Design one length of the top flange of a carrier's side beam. It lies between an inner web and an outer wall that stand 270 mm apart, and runs 2,400 mm from joint to joint, where the next lengths are 30 mm thick. The wall is put on after it, so that seam can be reached only from above and outside. Deck panels lie on top, held by M12 screws on the centreline, 200 mm from each end. A 200 t load set down at mid-length presses the flange lengthways with about 1.0 MN. The yearly need is 48.

The lengthways force settles the section: 1.0 MN / (270 × 30 mm) = 123 MPa, about a third of the yield of S355. The plate is plasma-cut to 270 × 2,400 mm.

Its ends pass the whole force to the next length. They are bevelled on both faces at 30°, with a 4 mm root face, for a butt weld right through.

The long edges have a 12 mm bevel at 45° on the upper face only. Once the wall is on, nobody can weld inside the box, and the bevel lets both seams be laid from above. Filled flush, they also leave the deck panels a flat bed.

The two M12 holes are drilled through the deck panels once the frame is welded, so weld shrinkage cannot put them out of line. At 30 mm the plate gives far more thread than an M12 needs.

The part in CadQuery (millimetres):

```python
"""Side flange."""

import math
import cadquery as cq

LENGTH = 14400
WIDTH = 3600
WALL_T = 10
END_X, SIDE_Y = LENGTH / 2, WIDTH / 2
WEB_T = 20
FLANGE_T = 30
BEVEL, ROOT_FACE = 30, 4  # ISO 9692-1: double V, back-gouged and welded right through
SEAM_BEVEL = 12  # ISO 9692-1: single bevel of 45 degrees along the outer edges of the flanges, welded from outside
UNIT_Y = 900
WELL_W = 1200
BOX_Y = UNIT_Y + WELL_W / 2 + WEB_T
BOX_W = SIDE_Y - WALL_T - BOX_Y
FIELD, DECK_GAP = 2400, 6
PANEL_L = SIDE_Y - DECK_GAP / 2
FIELD_Y = SIDE_Y - PANEL_L / 2
DECK_SCREW = 12
DECK_SCREW_IN = 200
DECK_SCREW_Y = BOX_Y + BOX_W / 2 - FIELD_Y
FIELD_XS = [(k + 0.5) * FIELD - END_X for k in range(LENGTH // FIELD)]
DECK_HOLE_XS = [x + s * (FIELD / 2 - DECK_SCREW_IN) for x in FIELD_XS for s in (-1, 1)]
DECK_SCREW_YS = (FIELD_Y - DECK_SCREW_Y, FIELD_Y + DECK_SCREW_Y)


def deck_holes(x0, x1, y):
    """Tapped holes for the deck in a flange that runs from x0 to x1; they are spotted through the panels on the welded frame."""
    return [(x - x0, y) for x in DECK_HOLE_XS if x0 < x < x1]


def butt_ends(plate, length, t):
    """Bevels both faces of a plate at its two ends along X, for the butt welds."""
    depth = (t - ROOT_FACE) / 2
    run = depth * math.tan(math.radians(BEVEL))
    profile = (
        cq.Workplane("XZ")
        .polyline([
            (0, -ROOT_FACE / 2),
            (run, -t / 2),
            (length - run, -t / 2),
            (length, -ROOT_FACE / 2),
            (length, ROOT_FACE / 2),
            (length - run, t / 2),
            (run, t / 2),
            (0, ROOT_FACE / 2),
        ])
        .close()
        .extrude(WIDTH, both=True)
    )
    return plate.intersect(profile)


def seam_edges(plate):
    """Bevels the two long edges of a flange on its upper face, for the welds to the webs."""
    return plate.edges("|X and >Z").chamfer(SEAM_BEVEL)


def flange(x0, x1, width, t, ys):
    """A length of a beam's top flange, tapped for the deck."""
    length = x1 - x0
    plate = (
        cq.Workplane("XY")
        .moveTo(length / 2, 0)
        .rect(length, width)
        .pushPoints([s for y in ys for s in deck_holes(x0, x1, y)])
        .circle(DECK_SCREW / 2)
        .extrude(t / 2, both=True)
    )
    return butt_ends(seam_edges(plate), length, t)


SIDE_HOLE_YS = (DECK_SCREW_YS[1] - BOX_Y - BOX_W / 2,)


result = flange(0, FIELD, BOX_W, FLANGE_T, SIDE_HOLE_YS)
```
